Each of a manipulator's two adjustable handles starts from a steel plate, 12 mm thick, with a 12 mm reamed hole. This part stands on that plate and holds the handle's first stud. The stud's axis crosses the hole's axis 22 mm above the plate's face and leans 52° from it. Its shank is 15.97 mm in diameter and 22 mm long, with a 5 mm cross hole 8 mm from the inner end. A hand can press down with 400 N at a point up to 295 mm out from the plate's face, or up to 275 mm to the side. The joint must never work loose in workshop use. That makes 40 a year.

The stud leans, but most of the part can still be round about the hole's axis, so it is turned from S355. A peg of 11.94 x 10 mm centres it in the plate, and a 22 mm foot gives a shoulder to weld round. The plate is steel too, and a weld can't shake loose.

At the foot the hand makes up to 118 N m of bending or 110 N m of twist. On 22 mm that is 113 MPa or 53 MPa.

The head is a 34 mm ball centred where the two axes cross, so it gives the same metal round the stud whichever way it leans. A flat is milled 14 mm from the centre, square to the stud, and a 16 mm bore is reamed 23 mm deep from it on an angle plate. The stud's cross hole then lies at the ball's centre, where a 5 mm pin is pressed through both. The ball is turned in two halves, one from each end.

CAD program (build123d, mm):

```python
"""Knuckle; z = 0 is the peg's tip, and the plate's face lies at z = 10."""

import math
from collections import namedtuple
from build123d import *

CUT = Mode.SUBTRACT
LEAD_IN = 0.5  # chamfer on turned ends, shoulders and bores
RUN = 0.06
FLANK_L = 1
PITCH = {3: 0.5, 4: 0.7, 5: 0.8, 6: 1, 8: 1.25, 10: 1.5, 12: 1.75, 16: 2}  # ISO 261
CORE = {3: 2.5, 4: 3.3, 5: 4.2, 6: 5, 8: 6.8, 10: 8.5, 12: 10.2, 16: 14}
KNUCKLE_D, KNUCKLE_FOOT_D, KNUCKLE_OUT, KNUCKLE_FLAT, KNUCKLE_ANGLE, KNUCKLE_PEG = 34, 22, 22, 14, 52, (12, 10)
BALL_NECK_D = 16
BALL_SHANK_L = 22
STUD_PIN_D = 5
Holes = namedtuple("Holes", "kind d plane spots depth through recess sink pitch", defaults=(True, None, None, None))


def face(origin, normal, across=None):
    """The face that holes enter by; its normal points out of the metal."""
    return Plane(origin, across or ((0, 1, 0) if abs(normal[0]) == 1 else (1, 0, 0)), normal)


def reamed(d, plane, spots, depth, through=True):
    return Holes("ream", d, plane, spots, depth, through, sink=d + 2 * LEAD_IN)


def dowelled(d, plane, spots, depth, through=True):
    """Reamed under size, so that an m6 dowel is a press fit."""
    return reamed(d - (0.03 if d > 8 else 0.02), plane, spots, depth, through)


def pilot_hole(holes):
    """Size and depth of the drill that goes before a tap or reamer."""
    if holes.kind == "tap":
        return CORE[holes.d] if holes.pitch == PITCH[holes.d] else holes.d - holes.pitch, holes.depth + 3 * holes.pitch
    return (round(holes.d - 0.2, 1), holes.depth + 1) if holes.kind == "ream" else (holes.d, holes.depth)


def rod(d, z0, z1, spots=((0, 0),), mode=Mode.ADD):
    with Locations(*[(x, y, (z0 + z1) / 2) for x, y in spots]):
        Cylinder(d / 2, abs(z1 - z0), mode=mode)


def boss(d, plane, height, spots=((0, 0),), mode=Mode.ADD):
    with Locations(plane):
        rod(d, 0, height, spots, mode)


def cut_slots(slots):
    for x, y in slots.spots:
        with BuildSketch(slots.plane) as outline:
            with Locations((x, y)):
                SlotCenterToCenter(FLANK_L, slots.d, rotation=math.degrees(math.atan2(y, x)))
        extrude(outline.sketch, -slots.depth, mode=CUT)
        chamfer(edges(Select.LAST).group_by(Axis.Z)[-1], LEAD_IN)


def drill(*patterns):
    for holes in patterns:
        if holes.kind == "slot":
            cut_slots(holes)
            continue
        boss(holes.d, holes.plane, -holes.depth, holes.spots, CUT)
        if not holes.through and holes.kind != "drill":
            d, depth = pilot_hole(holes)
            boss(d, holes.plane, -depth, holes.spots, CUT)
        if holes.recess:
            boss(holes.recess[0], holes.plane, -holes.recess[1], holes.spots, CUT)
        if holes.sink:
            with Locations(holes.plane), Locations(*holes.spots):
                Cone(holes.d / 2, holes.sink / 2, (holes.sink - holes.d) / 2, align=(Align.CENTER, Align.CENTER, Align.MAX), mode=CUT)


def envelope(steps, inside=False):
    """The diameters of (diameter, length) steps with their grooves filled."""
    high, low = (min, max) if inside else (max, min)
    sizes = [d for d, _ in steps]
    return [low(high(sizes[: k + 1]), high(sizes[k:])) for k in range(len(sizes))]


def contour(steps, inside=False):
    """(r, z) along (diameter, length) steps from z = 0 up, with a lead-in at each open corner."""
    way, filled, points, z = -1 if inside else 1, envelope(steps, inside), [], 0
    for k, (d, length) in enumerate(steps):
        first, last = [d > 0 and d == filled[k] and (j in (-1, len(steps)) or way * (d - filled[j]) > 2 * LEAD_IN) for j in (k - 1, k + 1)]
        points += [(d / 2 - way * LEAD_IN, z), (d / 2, z + LEAD_IN)] if first else [(d / 2, z)]
        z += length
        points += [(d / 2, z - LEAD_IN), (d / 2 - way * LEAD_IN, z)] if last else [(d / 2, z)]
    return [p for p, before in zip(points, [None, *points]) if p != before]


def spun(points, mode=Mode.ADD):
    with BuildSketch(Plane.XZ) as section:
        Polygon(*points, align=None)
    revolve(section.sketch, Axis.Z, mode=mode)


def length_of(steps):
    return sum(length for _, length in steps)


def turned(outside, inside=None):
    spun(contour(outside) + contour(inside or [(0, length_of(outside))], True)[::-1])


CENTRE = [(0, 0)]


def stud_pin_hole(d, z, fit=dowelled):
    """Across a round piece that is d thick there."""
    return fit(STUD_PIN_D, face((0, d / 2, z), (0, 1, 0)), CENTRE, d)


KNUCKLE = [(KNUCKLE_PEG[0] - RUN, KNUCKLE_PEG[1]), (KNUCKLE_FOOT_D, KNUCKLE_OUT)]
KNUCKLE_SEAT = Plane(Pos(0, 0, length_of(KNUCKLE)) * Rot(0, KNUCKLE_ANGLE, 0) * Pos(0, 0, KNUCKLE_FLAT))
KNUCKLE_HOLES = [reamed(BALL_NECK_D, KNUCKLE_SEAT, CENTRE, BALL_SHANK_L + 1, False), stud_pin_hole(KNUCKLE_D, length_of(KNUCKLE))]

with BuildPart() as part:
    turned(KNUCKLE)
    with Locations((0, 0, length_of(KNUCKLE))):
        Sphere(KNUCKLE_D / 2, rotation=(0, 0, 180))
    boss(KNUCKLE_D, KNUCKLE_SEAT, KNUCKLE_D, mode=CUT)
    drill(*KNUCKLE_HOLES)

result = part.part
```
